- Links shoulder and elbow of a 25 kg robot; it stands on one side of both.
- Datum: shoulder axis in the plane of the mating faces; x toward the elbow, y forward.
- Shoulder reducer: pilot 169.9 mm, 4 mm engaged, twelve M12 threads on a 120 mm circle. Elbow reducer at x = 840: pilot 115.9 mm, 4 mm engaged, twelve M8 on 84 mm.
- Peak torque: 4,000 N m at the shoulder, 1,500 at the elbow. The load's plane lies 98 mm inward of the faces, so the arm also twists.
- Carries stop buffers (20 mm across, 15 high, M6 stud), one facing each way with their tips 70 mm apart, at radius 152 mm, −30° about the shoulder, and radius 116 mm, 228° about the elbow. Their centres lie 9 mm inward of the faces.
- Harness clips (M6) on the outer side at (300, −104) and (640, −92).
- Rubber buffer (30 mm across, M8 stud 15 mm long) on the front at (275, 10), 44 mm outward of the faces.
- Grease leaves each reducer through an 8 mm hole in the middle of its face; a taper plug M10 × 1 in the arm shuts the way out.
- Coolant splash; 3,000 a year.

Bending and twist together call for a closed section, and every kilogram here is swung by the shoulder. So the arm is a hollow A356 casting. At 3,000 a year a metal die pays, with one sand core for the inside.

The shank is about 150 × 106 mm with 14 mm walls. As a plain box it sees 4,000,000 / 240,000 mm³ = 17 MPa at peak, so stiffness sets the size, not strength. It bows about 100 mm backward.

The screws go in from the outer side through large open wells, which also hold the core in the die. The joint flanges are 23 mm thick. Their counterbores take 24 mm washers under the M12 heads, which raise the bearing area on the aluminium from 111 to 309 mm². Both joint faces are milled in one set-up, which keeps the axes parallel. The buffers screw onto two cast dogs, 40 mm wide.

The wells let coolant in. Without a drain it would stand about 20 mm deep below the edge of the shoulder's well with the arm upright, so an 8 mm hole runs along x through the end wall under the shoulder, at y = 0 and 44 mm outward of the faces. An arm that leans keeps some coolant until it next comes upright.

CAD program (CadQuery, mm):

```python
"""Lower arm. J2 is the shoulder, J3 the elbow.

z points inward. The origin lies on the shoulder axis in the load's plane, so the mating faces are at z = -98.
"""

import math
import cadquery as cq

ARM_LENGTH = 840  # J2 to J3
DRAFT = 2
STOCK = 3  # on machined faces of castings
LEAD = 0.6
DRILL_POINT = 140
WASHERS = {8: (8.4, 16, 1.6), 12: (13, 24, 2.5)}  # ISO 7089, where a joint's screws bear on aluminium
M = {
    6: dict(pitch=1, core=5, clear=6.6, sink=11),
    8: dict(pitch=1.25, core=6.8, clear=9, sink=15),
    12: dict(pitch=1.75, core=10.2, clear=13.5, sink=20),
}
J2_REDUCER = dict(out=170, out_circle=120, out_screw=12)
J3_REDUCER = dict(out=116, out_circle=84, out_screw=8)
CARRIER_Y = -98
J2_DOG, J3_DOG = (0, 152, -30), (ARM_LENGTH, 116, 228)  # x, r, angle: its joint, and its place about that joint
DOG_LENGTH = 36
DOG_WIDTH = 40
DOG_TOP = -79
STOP_BUFFER, STOP_BUFFER_Y = (20, 15, 6), -89
ZERO_D, ZERO_DEPTH = 4, 6
ARM_PARTING, ARM_WALL, ARM_FLANGE = -142, 14, 23
ARM_ROWS = [
    (0, -116, 116, -214, -100, 5, 3.2),
    (60, -119, 92, -214, -100, 5, 3),
    (130, -126, 54, -213, -100, 4, 2.9),
    (225, -148, 16, -212, -101, 4, 2.8),
    (350, -172, -14, -211, -102, 5, 2.8),
    (465, -177, -24, -210, -103, 5, 2.8),
    (580, -164, -13, -209, -103, 5, 2.8),
    (680, -139, 14, -208, -103, 5, 2.8),
    (770, -106, 56, -206, -102, 5, 3),
    (840, -84, 84, -204, -101, 5, 3.2),
]
ARM_CLIPS, ARM_CLIP_Z = ((300, -104), (640, -92)), -215
ARM_BOSSES, ARM_HOLES, ARM_HOLES_Z = ((257, -110), (320, -127)), ((504, -144), (560, -136)), -103.5  # tapped, for the user's fittings
X, Y, Z = cq.Vector(1, 0, 0), cq.Vector(0, 1, 0), cq.Vector(0, 0, 1)
SLOPE = math.tan(math.radians(DRAFT))


def at_z(z, points):
    return [(x, y, z) for x, y in points]


def ring(d, count, start, about):
    x, y, z = about
    angles = [math.radians(start + 360 * k / count) for k in range(count)]
    return [(x + d / 2 * math.cos(a), y + d / 2 * math.sin(a), z) for a in angles]


def turned(profile, points=((0, 0, 0),), axis=Z):
    """Solids of revolution about the axis at each point, from corners (radius, height) or (radius, height, rounding)."""
    corners = [cq.Vector(*c[:2]) for c in profile]
    outline = cq.Workplane("XZ").moveTo(*profile[0][:2])
    for k in range(1, len(profile)):
        here, radius = corners[k], profile[k][2] if len(profile[k]) > 2 else 0
        if radius:
            back = (corners[k - 1] - here).normalized()
            on = (corners[(k + 1) % len(corners)] - here).normalized()
            half = math.acos(back.dot(on)) / 2
            leg, rise = radius / math.tan(half), radius / math.sin(half) - radius
            start, middle, end = here + back * leg, here + (back + on).normalized() * rise, here + on * leg
            outline = outline.lineTo(start.x, start.y).threePointArc((middle.x, middle.y), (end.x, end.y))
        else:
            outline = outline.lineTo(here.x, here.y)
    solid = outline.close().revolve(360, (0, 0), (0, 1)).val()
    return cq.Workplane().newObject([solid.moved(cq.Plane(p, normal=axis).location) for p in points])


def drafted(length, width, radius, height):
    """A pad that stands on the XY plane (hangs under it, if height is negative)."""
    by = abs(height) * SLOPE
    foot = cq.Sketch().rect(length, width).vertices().fillet(radius)
    far = cq.Sketch().rect(length - 2 * by, width - 2 * by).vertices().fillet(radius - by)
    return cq.Workplane().placeSketch(foot, far.moved(cq.Location((0, 0, height)))).loft(ruled=True)


def boss(points, axis, d, height, edge=2):
    """Round pads with draft; d is their size at the top."""
    return turned([(0, 0), (d / 2 + height * SLOPE, 0), (d / 2, height, edge), (0, height)], points, axis)


def seat(x, face, bore):
    """A milled face, and a bore with a lead-in for the fit."""
    r = bore / 2
    profile = [(0, STOCK + 1), (face / 2, STOCK + 1), (face / 2, 0), (r + LEAD, 0), (r, -LEAD), (r, -4), (0, -4)]
    return turned(profile, [(x, 0, ARM_FACE)])


def tapped(points, axis, size, depth, through=0, fine=0):
    """Tapped holes. through: how deep the core hole goes, if it breaks through; fine: the pitch, if not coarse."""
    pitch = fine or M[size]["pitch"]
    r, c = size / 2, (size - fine if fine else M[size]["core"]) / 2
    drill = through or depth + 2 * pitch
    tip = drill + c / math.tan(math.radians(DRILL_POINT / 2))
    return turned([(0, 0.2), (r, 0.2), (r, -depth), (c, -depth), (c, -drill), (0, -tip)], points, axis)


def drilled(points, axis, d, depth, sink=0, sink_height=0):
    """Plain holes. The points lie where the screw heads bear; a counterbore rises from there."""
    r = d / 2
    mouth = [(0, sink_height), (sink / 2, sink_height), (sink / 2, 0), (r, 0)] if sink else [(0, 0.2), (r, 0.2)]
    tip = depth + r / math.tan(math.radians(DRILL_POINT / 2))
    return turned(mouth + [(r, -depth), (0, -tip)], points, axis)


def zero_hole(at, axis, d=ZERO_D, depth=ZERO_DEPTH):
    """One of two reamed holes that stand in line across a joint at its zero, for the pins of the mastering gauge"""
    return drilled([cq.Vector(at) + axis], axis, d, depth + 1)


def grease_port(at, axis, length, thread=11):
    """The hole of a taper plug, DIN 906 M10 x 1."""
    return tapped([cq.Vector(at) + axis * 2], axis, 10, thread + 2, length + 2, 1)


def section(x, y0, y1, z0, z1, above, below, mid):
    """A full, rounded outline across X, widest at height mid, with draft both ways from there."""
    y, half, edges = (y0 + y1) / 2, (y1 - y0) / 2, []
    turns = [k * math.pi / 400 for k in range(401)]
    for high, power in ((z1 - mid, above), (z0 - mid, below)):
        lean = min(SLOPE * abs(high), 0.6 * half)
        rise = [abs(math.sin(t)) ** (2 / power) if 0 < k < 400 else 0 for k, t in enumerate(turns)]
        side = [math.copysign(abs(math.cos(t)) ** (2 / power), math.cos(t)) for t in turns]
        fine = [cq.Vector(x, y + (half - lean * r) * s, mid + high * r) for s, r in zip(side, rise)]
        run = [0]
        for a, b in zip(fine, fine[1:]):
            run.append(run[-1] + (b - a).Length)
        points = [fine[0]]
        for k in range(1, 16):
            s = run[-1] * k / 16
            i = sum(length <= s for length in run) - 1
            points.append(fine[i] + (fine[i + 1] - fine[i]) * ((s - run[i]) / (run[i + 1] - run[i])))
        points.append(fine[-1])
        ways = [cq.Vector(0, -lean, way * high).normalized() * (run[-1] / 16) for way in (1, -1)]
        edges.append(cq.Edge.makeSpline(points, tangents=ways, parameters=list(range(17)), scale=False))
    return cq.Wire.assembleEdges(edges)


def barrel(row, way):
    """Rows that close a limb round a joint's axis, from the row on that axis outward."""
    x, _, r, *rest = row
    return [(x + way * r * math.sin(a), -r * math.cos(a), r * math.cos(a), *rest) for a in map(math.radians, (14, 28, 42, 54, 65, 75, 83))]


def limb(rows, mid, count=30):
    """A smooth solid along X through the rows, resampled at even steps on curves that never overshoot them."""
    steps = [math.hypot(b[0] - a[0], max(abs(v - u) for u, v in zip(a[1:5], b[1:5]))) for a, b in zip(rows, rows[1:])]
    rates = [[(v - u) / h for u, v in zip(a, b)] for a, b, h in zip(rows, rows[1:], steps)]
    slopes = [rates[0], *([2 * p * q / (p + q) if p * q > 0 else 0 for p, q in zip(a, b)] for a, b in zip(rates, rates[1:])), rates[-1]]
    wires = []
    for i in range(count):
        s, k = i * sum(steps) / (count - 1), 0
        while k < len(steps) - 1 and s > steps[k]:
            s, k = s - steps[k], k + 1
        t, h = s / steps[k], steps[k]
        weights = ((1 + 2 * t) * (1 - t) ** 2, t * t * (3 - 2 * t), t * (1 - t) ** 2 * h, t * t * (t - 1) * h)
        row = [sum(w * v for w, v in zip(weights, values)) for values in zip(rows[k], rows[k + 1], slopes[k], slopes[k + 1])]
        wires.append(section(*row, mid))
    return cq.Workplane(obj=cq.Solid.makeLoft(wires))


def crowned(rows, mid, keep):
    """The rows of a barrel, with their height drawn in toward the tip; keep: what is left there below and above mid."""
    shares = [((k + 1) / len(rows)) ** 2 for k in range(len(rows))]
    return [(*r[:3], *(mid + (z - mid) * (1 - (1 - f) * s) for z, f in zip(r[3:5], keep)), *r[5:]) for r, s in zip(rows, shares)]


def by_dog(dog, shape):
    """Moves a shape from the dog's own frame to its place on the arm."""
    x, _, angle = dog
    return shape.rotate((0, 0, 0), (0, 0, 1), angle).translate((x, 0, 0))


ARM_HUBS = ((0, J2_REDUCER, 214), (ARM_LENGTH, J3_REDUCER, 152))  # x, reducer, boss
ARM_FACE, ARM_SEAT, HUB_RELIEF = CARRIER_Y + 4, CARRIER_Y - ARM_FLANGE, 54
BUMPER_AT = cq.Vector(275, 10, ARM_PARTING)

# The casting's outside
keep = (0.45, 0.8)
rows = crowned(barrel(ARM_ROWS[0], -1), ARM_PARTING, keep)[::-1] + ARM_ROWS + crowned(barrel(ARM_ROWS[-1], 1), ARM_PARTING, keep)
body = limb(rows, ARM_PARTING, 56)
for x, _, d in ARM_HUBS:
    body = body.union(boss([(x, 0, ARM_PARTING + 2)], Z, d, ARM_FACE + STOCK - ARM_PARTING - 2))
body = body.union(boss(at_z(-180, ARM_CLIPS), -Z, 26, -180 - ARM_CLIP_Z + STOCK))
body = body.union(boss([BUMPER_AT - Y * 20], Y, 32, 20))
for h in (8, -8):
    body = body.union(drafted(54, 12.5, 2, h).translate((445, -174.25, ARM_PARTING)))
body = body.union(boss(at_z(-110, ARM_BOSSES), Z, 20, 12, 3))
spread = (STOP_BUFFER_Y - STOP_BUFFER[0] / 2 - ARM_PARTING) * SLOPE
dog_pad = drafted(DOG_LENGTH + 2 * spread, DOG_WIDTH + 2 * spread, 6 + spread, DOG_TOP - ARM_PARTING).faces(">Z").edges().fillet(2)
for dog in (J2_DOG, J3_DOG):
    body = body.union(by_dog(dog, dog_pad.translate((dog[1], 0, ARM_PARTING))))
relief = [(10, ARM_FACE + 5), (11, ARM_FACE - 9, 1), (HUB_RELIEF / 2, ARM_FACE - 9, 2), (HUB_RELIEF / 2 + 1, ARM_FACE + 5)]
body = body.cut(turned(relief, [(x, 0, 0) for x, *_ in ARM_HUBS]))
for x, reducer, _ in ARM_HUBS:
    body = body.cut(boss([(x, 0, ARM_FACE + 5)], -Z, reducer["out"] - 8, 6.5))

# One core: the hollow shank, and the bolt wells that hold it.
w = ARM_WALL
rows = [(x, y0 + w, y1 - w, z0 + w, z1 - w, above, below) for x, y0, y1, z0, z1, above, below in ARM_ROWS[3:-2]]
rows = [(25, -84, 70, -180, -126, 4, 2.8), (75, -105, 66, -197, -124, 5, 2.8), (130, -111, 38, -197, -118, 4, 2.8), *rows, (750, -92, 24, -190, -122, 4, 2.8), (815, -34, 28, -180, -131, 3, 2.8)]
room = limb(rows, ARM_PARTING - 6)
for x, reducer, _ in ARM_HUBS:
    room = room.union(boss([(x, 0, -250)], Z, reducer["out_circle"] + M[reducer["out_screw"]]["sink"] + 9, 250 + ARM_SEAT - 2, 4))
for x, r in ((0, 98), (ARM_LENGTH, 67)):
    room = room.union(turned([(0, -184), (r - 8, -184, 14), (r, -150, 20), (r, ARM_SEAT - 4, 8), (0, ARM_SEAT - 4)], [(x, 0, 0)]))

arm = body.cut(room)

# Machining
arm = arm.cut(seat(0, 224, J2_REDUCER["out"]), clean=False).cut(seat(ARM_LENGTH, 162, J3_REDUCER["out"]), clean=False)
for x, reducer, _ in ARM_HUBS:
    size = reducer["out_screw"]
    screws = ring(reducer["out_circle"], 12, 15, (x, 0, ARM_SEAT))
    arm = arm.cut(drilled(screws, -Z, M[size]["clear"], ARM_FLANGE + 1, WASHERS[size][1] + 1, 4), clean=False)
clip_pads = cq.Workplane(origin=(0, 0, ARM_CLIP_Z)).pushPoints(ARM_CLIPS).circle(34 / 2).extrude(-(STOCK + 1))
gate = cq.Workplane(origin=(445, -190, ARM_PARTING - 10)).rect(90, 24).extrude(24).edges("|Z").fillet(10)
arm = (
    arm.cut(clip_pads, clean=False)
    .cut(tapped(at_z(ARM_CLIP_Z, ARM_CLIPS), -Z, 6, 12), clean=False)
    .cut(tapped(at_z(CARRIER_Y, ARM_BOSSES), Z, 6, 12), clean=False)
    .cut(tapped(at_z(ARM_HOLES_Z, ARM_HOLES), Z, 6, 9), clean=False)
    .cut(gate, clean=False)
)
datum_holes = [p for x, *_ in ARM_HUBS for p in ring(34, 3, 0, (x, 0, CARRIER_Y))]
arm = arm.cut(drilled(datum_holes, Z, 9, ARM_FLANGE + 4), clean=False)  # they hold it while it is milled

arm = arm.cut(tapped([BUMPER_AT], Y, 8, 18, 26), clean=False)
for dog in (J2_DOG, J3_DOG):
    for way in (-1, 1):
        stop_buffer = tapped([(dog[1], way * (DOG_WIDTH / 2 + 0.5), STOP_BUFFER_Y)], Y * way, STOP_BUFFER[2], 14)
        arm = arm.cut(by_dog(dog, stop_buffer), clean=False)
for x, *_ in ARM_HUBS:
    arm = arm.cut(grease_port((x, 0, ARM_SEAT - 2), -Z, ARM_FLANGE + 6), clean=False)
arm = arm.cut(zero_hole((0, 114, -120), Y), clean=False).cut(zero_hole((ARM_LENGTH, -83, -120), -Y), clean=False)
arm = arm.cut(drilled([(-116, 0, ARM_PARTING)], -X, 8, 20), clean=False)  # for coolant, where the hollow is lowest with the arm upright

result = arm
```
